Design the fixed toothed ring of a strain wave gear. It forms one layer of a robot joint's 70 mm body. Heights run from its front face; the rear face of the layer is at 6 mm.

- A flexible cup inside has 200 teeth of module 0.25 with 30° flanks, from 3.4 to 10.6 mm. Two lobes push it out by 0.25 mm. Each lobe turn must move the cup back by two teeth. The cup enters from the front.
- Front neighbour: 55.99 mm spigot, 1.3 mm high, and an O-ring up to 2.1 mm.
- Rear neighbour: 56 mm bore, 4.8 mm deep, with a 1 mm O-ring at its floor.
- Twelve M3 screws pass at radius 31, from 15°. Two 2 mm pins on that circle, at 7.5° and 187.5°, tie the layers.
- The arm holds this ring by twelve radial M3 screws at 3.3 mm, from 0°.
- Peak torque is 180 N m, in grease.
- The shop has no gear hobber. Make 2,000 a year.

Moving a 200-tooth cup back two teeth per turn takes 202 teeth here, on a 50.5 mm pitch circle. The teeth are broached, which needs no gear hobber. They therefore run through an open bore, 8.5 mm long, and cover the cup's whole face.

The ring is 42CrMo4, turned from heat-treated tube, so no later hardening can distort the teeth. Both 56 mm pilots are ground in one holding on the teeth, which keeps them concentric with the mesh. The rear pilot has 0.01 mm of play, and a thinner lip beyond it carries the O-ring.

A 0.6 mm chamfer at the front of the teeth guides the cup in and springs it oval.

The radial threads lie midway between the through holes. Each takes 180 / (12 × 0.035) = 429 N at peak. The two pins are pressed in here, so their holes are exactly 2 mm.

The part in build123d (millimetres):

```python
"""Circular spline, front face down. Heights count from the joint's output face, so the ring's front face lies at z = 17.2."""

from math import dist, pi, radians, sin, tan
from build123d import *

BODY_D = 70
SPLINE_Z = 17.2
HOUSING_Z = 23.2
MOUNT_N, MOUNT_ROWS = 12, (6.5, 20.5)  # heights of the radial M3 for the arm's 70 H7 socket; only the second row is in this ring
MOUNT_THREAD, MOUNT_DEPTH = 4, 5.5
LEAD = 0.3
TRUE = 0.01
THREADS = {1.6: (0.35, 1.25, 1.8), 2: (0.4, 1.6, 2.2), 3: (0.5, 2.5, 3.4), 4: (0.7, 3.3, 4.5)}
STACK_N = 12
STACK_R = 31
STACK_A = 15
PIN_N = 2
PIN_A = 7.5
PIN_D = 2
PILOT_D, LIP_D = 56, 53.2
GLAND_H = 0.8
LOWER_GLAND_Z, UPPER_GLAND_Z = 18.5, 27.2
MODULE = 0.25
RING_TEETH = 202
FLANK_ANGLE = 30
ADDENDUM = 0.7 * MODULE
ROOT_FILLET = 0.35 * MODULE
RING_PITCH_R = MODULE * RING_TEETH / 2
GEAR_TOP = 27.8


def spaced(count, first=0):
    return [first + 360 * k / count for k in range(count)]


def ring_of(r, z, angles, down=False):
    """Places on a bolt circle, with their z up or down."""
    return [Rot(Z=a) * Pos(r, 0, z) * Rot(X=180 * down) for a in angles]


def radial(r, z, angles):
    """Places on a cylinder, with their z pointing outward."""
    return [Rot(Z=a) * Pos(r, 0, z) * Rot(Y=90) for a in angles]


def half_section(*corners):
    """A turned outline through (radius, height) or (radius, height, chamfer)."""
    points = []
    for before, corner, after in zip(corners[-1:] + corners[:-1], corners, corners[1:] + corners[:1]):
        here = corner[:2]
        for other in (before[:2], after[:2]) if len(corner) > 2 else ():
            share = corner[2] / dist(here, other)
            points.append(tuple(p + (q - p) * share for p, q in zip(here, other)))
        if len(corner) == 2:
            points.append(here)
    return Plane.XZ * Face(Wire.make_polygon(points))


def tapped(size, thread, depth):
    """A blind tapped hole under z = 0, to subtract."""
    core = THREADS[size][1] / 2
    return Solid.revolve(half_section((0, 1), (size / 2, 1), (size / 2, -thread), (core, -thread), (core, -depth), (0, -depth)), 360, Axis.Z)


def tooth_space(pitch_r, way):
    """A tooth space on +X with straight flanks and a round root, which lies outward (1) or inward (-1)."""
    angle = radians(FLANK_ANGLE)
    apex = pi * MODULE / 4 / tan(angle)
    middle = apex - ROOT_FILLET / sin(angle)
    mouth, foot = ([(pitch_r + way * depth, side * (apex - depth) * tan(angle)) for side in (1, -1)] for depth in (-MODULE, middle + ROOT_FILLET * sin(angle)))
    root = Edge.make_three_point_arc(foot[0], (pitch_r + way * (middle + ROOT_FILLET), 0), foot[1])
    return Face(Wire([root, *Wire.make_polygon([foot[1], mouth[1], mouth[0], foot[0]], close=False).edges()]))


STACK_ANGLES, PIN_ANGLES = spaced(STACK_N, STACK_A), spaced(PIN_N, PIN_A)
RING_SPACES = spaced(RING_TEETH)


def circular_spline_section(stock=0):
    tip, pilot, recess, gland = RING_PITCH_R - ADDENDUM, (PILOT_D - TRUE) / 2 + stock, PILOT_D / 2 - stock, LOWER_GLAND_Z + GLAND_H
    return half_section(
        (recess, SPLINE_Z, LEAD + stock), (BODY_D / 2, SPLINE_Z, LEAD), (BODY_D / 2, HOUSING_Z, LEAD), (pilot, HOUSING_Z), (pilot, UPPER_GLAND_Z, LEAD + stock),
        (LIP_D / 2, UPPER_GLAND_Z), (LIP_D / 2, GEAR_TOP), (tip, GEAR_TOP), (tip, gland, 2 * LEAD), (recess, gland))


space = tooth_space(RING_PITCH_R, 1)
with BuildPart() as part:
    revolve(circular_spline_section(), Axis.Z)
    with Locations(ring_of(STACK_R, HOUSING_Z, STACK_ANGLES)):
        Hole(THREADS[3][2] / 2)
    with Locations(ring_of(STACK_R, HOUSING_Z, PIN_ANGLES)):
        Hole(PIN_D / 2)
    with Locations(radial(BODY_D / 2, MOUNT_ROWS[1], spaced(MOUNT_N))):
        add(tapped(3, MOUNT_THREAD, MOUNT_DEPTH), mode=Mode.SUBTRACT)
    with Locations(ring_of(0, SPLINE_Z, RING_SPACES)):
        add(Solid.extrude(space, (0, 0, GEAR_TOP - SPLINE_Z)), mode=Mode.SUBTRACT)

result = part.part
```
